Under the lower arm of a seam welder stands a post that takes the welding force to the floor. This part is what the post stands on.

- Post: upright square steel tube, 60 mm outside, 4 mm wall, closed at its top by a welded plate. It stands on the middle of the part.
- Load: the wheel presses down with 7.85 kN, 1,850 mm from the column, and the post stands at 1,012 mm. A uniform arm, held fast at the column, would load the post with 7.85 x (1 + 1.5 x 838 / 1,012) = 17.6 kN.
- The concrete floor may be pressed with 1.5 MPa.
- Along the arm the part may reach 55 mm each way from the post's axis, as work passes in front of it.
- Wet floor; painted after welding.
- Yearly need: 30.

Floor pressure sets the area. A plate of 160 x 100 mm under 17.6 kN presses with 17,600 / 16,000 = 1.1 MPa, below the 1.5 allowed. The long side lies across the arm, because along it only 55 mm each way is free; 50 is used.

The plate overhangs the tube by 50 mm at each end. Taken as a cantilever under the floor's pressure, it sees 1.1 x 50² / 2 = 1,375 N·mm per millimetre of width, and in 9.53 mm plate that is 6 x 1,375 / 9.53² = 91 MPa. S235 carries this with a factor of 2.5.

It is cut flat by laser, with 3 mm corners and one 10 mm hole in the middle. The post is closed at its top, so without the hole hot air would be trapped as the last weld closes.

The model, in FreeCAD:

```python
"""Prop foot."""

import FreeCAD as App
import Part
from FreeCAD import Vector

T10 = 9.53
PROP_FOOT = (160, 100)

size = PROP_FOOT
t = T10
holes = [(0, 0)]
d = 10
radius = 3

part = Part.makeBox(size[0], size[1], t, Vector(-size[0] / 2, -size[1] / 2, 0))
corners = [e for e in part.Edges if e.BoundBox.ZLength > t / 2]
part = part.makeFillet(radius, corners)

for x, y in holes:
    part = part.cut(Part.makeCylinder(d / 2, t, Vector(x, y, 0)))

result = part
Part.show(result)
```
